Turning this part sets how far a drip oiler's needle valve opens. Heights are from the clamping nut's top face, with the part at its usual setting.

- It turns on an M10×1 stem that ends at 8.45 mm. Its lower face stands at 1.2 mm and works from 0.8 to 2.4 mm.
- A spring 6 mm across pushes up inside it, at 10.0 mm, with up to 11 N.
- The needle's 3.9 mm neck slides out through its top.
- A lever pinned to the needle rolls on its top face, which is at 11.6 mm. The contact lies up to 4.7 mm from the axis.
- A click spring's edge stands 7.4 mm from the axis, between 5.6 and 7.9 mm high; above that its corner is cut back, up to 9.1 mm. Steps of about 0.025 mm in height are wanted.
- Turned by oily fingers, in view. 1,500 a year.

With a 1 mm pitch, steps of about 0.025 mm mean some 40 clicks a turn. A straight knurl of 44 grooves gives 0.023 mm, and serves as finger grip and click track together. The outside is 15.5 mm and the grooves 0.35 mm deep, so their bottoms lie where the click spring's edge stands.

The part is turned from brass bar and polished. It is 10.4 mm high and closed at the top except for a 4 mm hole that guides the 3.9 mm neck. The 1.6 mm roof takes the spring inside and the lever outside, on a flat 12 mm across.

The thread is 7.3 mm deep. A relief 1.5 mm wide follows it, because a tap or tool cannot cut a full thread up to a blind end. The roof's underside stays clear of the stem's end even at the lowest setting.

The model, in CadQuery:

```python
"""Adjuster; z = 0 is its lower face, 1.2 mm above the nut's top face at the usual setting."""

from math import cos, radians, sin
import cadquery as cq

RELIEF_W = 1.5  # thread reliefs
TOP_D = 10
ADJUSTER_D, ADJUSTER_H, ADJUSTER_TOP_D, KNURL_FROM, KNURL_TO = 15.5, 10.4, 12, 0.4, 9.2
KNURL_TEETH, KNURL_DEPTH = 44, 0.35
CEILING, CEILING_D, GUIDE_D = 8.8, 10.4, 4


def polar(r, angle):
    return r * cos(radians(angle)), r * sin(radians(angle))


ADJUSTER_TOP = [(ADJUSTER_TOP_D / 2, ADJUSTER_H), (ADJUSTER_D / 2, KNURL_TO)]
KNURL = [polar(ADJUSTER_D / 2 - depth, (tooth + share) * 360 / KNURL_TEETH)
         for tooth in range(KNURL_TEETH) for share, depth in ((0, KNURL_DEPTH), (1 / 3, 0), (2 / 3, 0))]

# straight knurl
knurl = cq.Workplane("XY").polyline(KNURL).close().extrude(ADJUSTER_H)

adjuster = (
    cq.Workplane("XZ")
    .polyline([
        (GUIDE_D / 2, ADJUSTER_H), *ADJUSTER_TOP, (ADJUSTER_D / 2, KNURL_FROM), (ADJUSTER_D / 2 - KNURL_FROM, 0), (TOP_D / 2, 0),
        (TOP_D / 2, CEILING - RELIEF_W), (CEILING_D / 2, CEILING - RELIEF_W), (CEILING_D / 2, CEILING), (GUIDE_D / 2, CEILING)])
    .close()
    .revolve(360, (0, 0, 0), (0, 1, 0))
    .intersect(knurl, clean=True)
)

result = adjuster
```
